- Foot of the welded pedestal of a stone-carving robot, 3 t in all; 30 a year.
- Datum: the pedestal's centre. An eight-sided shell, 12 mm thick, is welded on top. Four of its flats lie 560 mm from the centre, the four diagonal ones 590 mm.
- Eight ribs, 15 mm thick, stand outside the diagonal flats, 165 mm either side of each diagonal, and reach 725 mm from the centre.
- Held to concrete by anchors that need 24 mm holes and are tightened from above, outside the shell.
- Supply cables and hoses come up from a floor duct and need a clear circle 400 mm across in the middle.
- Worst tipping moment: 17.5 kN m from the shoulder's drive and 6.8 from its counterbalance, plus about 8 kN of sideways force 1.88 m above the floor, about 39 kN m together.
- Wet floor with marble slurry. It may cover 1.6 m square at most.

The plate has to spread a tipping moment into concrete and give the shell and ribs a flat seat to weld to. I cut it by plasma from 40 mm S235, which welds easily, and paint it with the pedestal. The anchor holes are drilled, as plasma cuts no clean hole that is narrower than the plate is thick.

- **Outline:** an octagon, 1,400 mm across the square flats. Its diagonal edges lie 730 mm out, just beyond the ribs.
- **Anchors:** three 24 mm holes on each diagonal, 660 mm from the centre and 100 mm apart. That is 70 mm outside the shell and between the ribs, so a socket fits. Opposite groups are 1.32 m apart: 39 / 1.32 = 30 kN, or about 10 kN per anchor, before the machine's weight helps.
- **Thickness:** 20 mm would carry this, but would bend eight times as much.
- **Middle:** a 500 mm opening clears the supply lines.
- **Edges:** broken by 1 mm, for hands and for paint.

The part in CadQuery (millimetres):

```python
"""Floor plate."""

import math
import cadquery as cq

LEAD_IN = 1
EDGE_BREAK = 1

PEDESTAL_HALF, PEDESTAL_FACE = 560, 275
FLOOR_HALF, FLOOR_T, FLOOR_HOLE_D = 700, 40, 500
ANCHOR_HOLE_D = 24
ANCHOR_HOLES = [
    (
        (FLOOR_HALF - 40) * math.cos(a) - y * math.sin(a),
        (FLOOR_HALF - 40) * math.sin(a) + y * math.cos(a),
    )
    for a in (math.radians(45 + 90 * k) for k in range(4))
    for y in (-100, 0, 100)
]


def octagon(half):
    """The pedestal's plan, offset to that half width."""
    face = PEDESTAL_FACE + (half - PEDESTAL_HALF) * math.tan(math.pi / 8)
    return [(half, face), (face, half), (-face, half), (-half, face), (-half, -face), (-face, -half), (face, -half), (half, -face)]


# Cut from plate, with the edges of both faces broken.
plate = (
    cq.Workplane("XY")
    .polyline(octagon(FLOOR_HALF))
    .close()
    .extrude(FLOOR_T)
    .edges("|Z")
    .fillet(20)
    .faces(">Z")
    .workplane()
    .hole(FLOOR_HOLE_D)
    .faces("|Z")
    .edges()
    .chamfer(EDGE_BREAK)
)

result = (
    plate.faces(">Z")
    .workplane()
    .pushPoints(ANCHOR_HOLES)
    .cskHole(ANCHOR_HOLE_D, ANCHOR_HOLE_D + 2 * LEAD_IN, 90)
)
```
